Bonded to a solar panel's backsheet on 1 mm of silicone, this box holds three terminals under potting that must stand 5 mm above live metal. The datum is the middle of its sole, with z rearward.

Terminals 0.76 mm thick lie at x 0 and ±22, rear faces at z 8.2, with 2.25 mm holes at y -13 and -2.5. Copper ribbons, 12 mm wide, rise from the backsheet at y 25. Two M12 x 1.5 glands, threaded 8 mm, enter from -y at x ±22, z 9.5; their cables' cores reach z 10.8. The lid's lip seal needs a 73.2 x 69.2 mm bore, 5.5 mm deep. Its four latches, 8 mm wide at y ±22, have outward barbs reaching x ±42.1, 12 mm below the rim. The rim may reach z 23.7.

IP67, flame-retardant, -40 to +85 °C, opened only with a tool; 20,000 a year.

Flame-retardant polycarbonate, injection moulded with 2 mm tub walls drafted by 1°, gives seat, catches and supports in one piece.

The floor is open inside a 5 mm sole, so the ribbons come straight up and the potting bonds to the backsheet. Four 1 mm feet set the silicone's thickness. Two bridges cross the opening with their tops at z 7.44; a 2 mm peg through each terminal hole is staked to a 3.6 mm head.

Potting to z 16 covers the cores by 5.2 mm. The rim at z 23 puts the seal's seat above it, from z 17.5. A 20° lead-in eases the lip in.

The gland bosses stand out 6 mm, which with the wall gives about 8 mm of thread; one slide forms both bores, which are then tapped. Four ears shroud the latches. Each barb catches about 0.7 mm under a step, and a 3.5 mm slot lets in only a thin screwdriver. The ears are open below, so the steps need no slides.

The model, in CadQuery:

```python
"""Junction box."""

import math
import cadquery as cq

BOX_W = 74
BOX_L = 70
BOX_H = 23
BOX_R = 5
BOX_WALL = 2
SOLE_W = 5
BOND_T = 1
FOOT_D = 2.5
DRAFT, SHUT_OFF, PLAY, RIB_T, ROOT_R = 1, 5, 0.2, 1.2, 0.5
COLLAR, SEAT_H, LEAD_IN, LEAD_IN_ANGLE = 1.6, 5.5, 1.2, 20  # the gasket's seat
LATCH_L = 12
LATCH_T = 1.6
LATCH_SPAN = 44
LATCH_LEAN = 3
BARB = 0.8
BARB_PLAY = 0.3
EAR_SLOT = 9
EAR_H = 20
TOOL_SLOT = 3.5
PRY_W, PRY_H, PRY_L = 8, 1.2, 4  # a notch for a screwdriver on each side
POLE_PITCH = 22
TERMINAL_T = 0.76
BRIDGE_T = 2.4
PEG_Y = (-13, -2.5)
PEG_D = 2
STAKE_D = 3.6
STAKE_H = 0.9
GLAND_D = 12
GLAND_Z = 9.5
BOSS_D = 17
BOSS_L = 6
CORE_D = 2.6
POLES = (-POLE_PITCH, 0, POLE_PITCH)  # minus, centre tap, plus
TERMINAL_Z = GLAND_Z - CORE_D / 2
BRIDGE_H = TERMINAL_Z - TERMINAL_T
RIM_W = BOX_W + 2 * COLLAR
LATCH_X = RIM_W / 2 + ROOT_R + LATCH_T
BARB_X = LATCH_X + LATCH_L * math.tan(math.radians(LATCH_LEAN))
CATCH_H = LATCH_L - BARB_PLAY
GLAND_Y = -BOX_L / 2 - BOSS_L


def rounded_rect(width, length, radius):
    return cq.Sketch().rect(width, length).vertices().fillet(radius)


def tub_outline(inset=0):
    return rounded_rect(BOX_W - 2 * inset, BOX_L - 2 * inset, max(BOX_R - inset, RIB_T))


def rim_outline(inset=0):
    return tub_outline(inset - COLLAR)


def level(z):
    return cq.Workplane("XY", origin=(0, 0, z))


def box_feet():
    return (
        level(0)
        .rarray(BOX_W - SOLE_W, BOX_L - 4 * SOLE_W, 2, 2)
        .circle(FOOT_D / 2)
        .extrude(-BOND_T, taper=SHUT_OFF)
    )


def box_room():
    """The tub's inside with its open floor, the gasket's seat with its lead-in, and the two pry notches."""
    room = (
        level(BOX_WALL)
        .placeSketch(tub_outline(BOX_WALL))
        .extrude(BOX_H - BOX_WALL, taper=-DRAFT)
        .faces("<Z")
        .edges()
        .fillet(BOX_WALL / 2)
    )
    room = room.union(level(0).placeSketch(tub_outline(SOLE_W)).extrude(BOX_WALL, taper=-DRAFT))
    for inset, depth, taper in (
        (BOX_WALL, SEAT_H, DRAFT),
        (BOX_WALL - LEAD_IN * math.tan(math.radians(LEAD_IN_ANGLE)), 2 * LEAD_IN, LEAD_IN_ANGLE),
    ):
        room = room.union(level(BOX_H).placeSketch(rim_outline(inset)).extrude(-depth, taper=taper))
    notches = (
        level(BOX_H)
        .rarray(RIM_W + PRY_W, 1, 2, 1)
        .placeSketch(rounded_rect(PRY_W, PRY_W, ROOT_R))
        .extrude(-PRY_H, taper=SHUT_OFF)
    )
    return room.union(notches)


gland_bore = GLAND_D
staked = True

room, feet = box_room(), box_feet()
gland_face = cq.Plane(origin=(0, GLAND_Y, GLAND_Z), xDir=(1, 0, 0), normal=(0, 1, 0))
pocket = BARB_X + BARB + BARB_PLAY

# four ears shroud the lid's latches; each barb catches under a step inside, where only a 3 mm screwdriver reaches it
box = (
    level(BOX_H - EAR_H)
    .rarray(1, LATCH_SPAN, 1, 2)
    .placeSketch(rounded_rect(2 * (pocket + LATCH_T), EAR_SLOT + 2 * LATCH_T, LATCH_T))
    .extrude(EAR_H, taper=-DRAFT)
)
for reach, width, depth, taper in (
    (BARB_X + PLAY / 2, EAR_SLOT, CATCH_H, DRAFT),
    (pocket, EAR_SLOT, CATCH_H - EAR_H, -DRAFT),
    (pocket + 2 * LATCH_T, TOOL_SLOT, CATCH_H - EAR_H, -DRAFT),
):
    box = box.cut(
        level(BOX_H - CATCH_H)
        .rarray(1, LATCH_SPAN, 1, 2)
        .placeSketch(rounded_rect(2 * reach, width, ROOT_R))
        .extrude(depth, taper=taper)
    )

# tub, collar, a ledge under each pry notch, and gland bosses
tub = level(0).placeSketch(tub_outline()).extrude(BOX_H, taper=-DRAFT)
collar = level(BOX_H).placeSketch(rim_outline()).extrude(-SEAT_H - BOX_WALL, taper=DRAFT)
ledge = (
    level(BOX_H)
    .placeSketch(rounded_rect(RIM_W + 2 * PRY_L, PRY_W + 2 * BOX_WALL, RIB_T))
    .extrude(-PRY_H - BOX_WALL, taper=DRAFT)
)
bosses = (
    cq.Workplane(gland_face)
    .rarray(2 * POLE_PITCH, 1, 2, 1)
    .circle(BOSS_D / 2)
    .extrude(BOSS_L + BOX_WALL / 2, taper=-DRAFT)
)
box = box.union(tub).union(collar).union(ledge).union(bosses).cut(room).union(feet)

# two bridges across the open floor; a peg on each is staked over every terminal
splay = 2 * BRIDGE_H * math.tan(math.radians(DRAFT / 2))
bridges = (
    level(0)
    .pushPoints([(0, y) for y in PEG_Y])
    .rect(BOX_W - BOX_WALL + splay, BRIDGE_T + splay)
    .extrude(BRIDGE_H, taper=DRAFT / 2)
)
pegs = [(x, y) for x in POLES for y in PEG_Y]
across = STAKE_D if staked else PEG_D
box = (
    box.union(bridges)
    .union(level(BRIDGE_H).pushPoints(pegs).circle(PEG_D / 2).extrude(TERMINAL_T))
    .union(
        level(BRIDGE_H + TERMINAL_T)
        .pushPoints(pegs)
        .circle(across / 2)
        .extrude(STAKE_H * (STAKE_D / across) ** 2)
    )
)

# gland threads
box = box.cut(
    cq.Workplane(gland_face)
    .rarray(2 * POLE_PITCH, 1, 2, 1)
    .circle(gland_bore / 2)
    .extrude(BOSS_L + 2 * BOX_WALL)
)

result = box
```
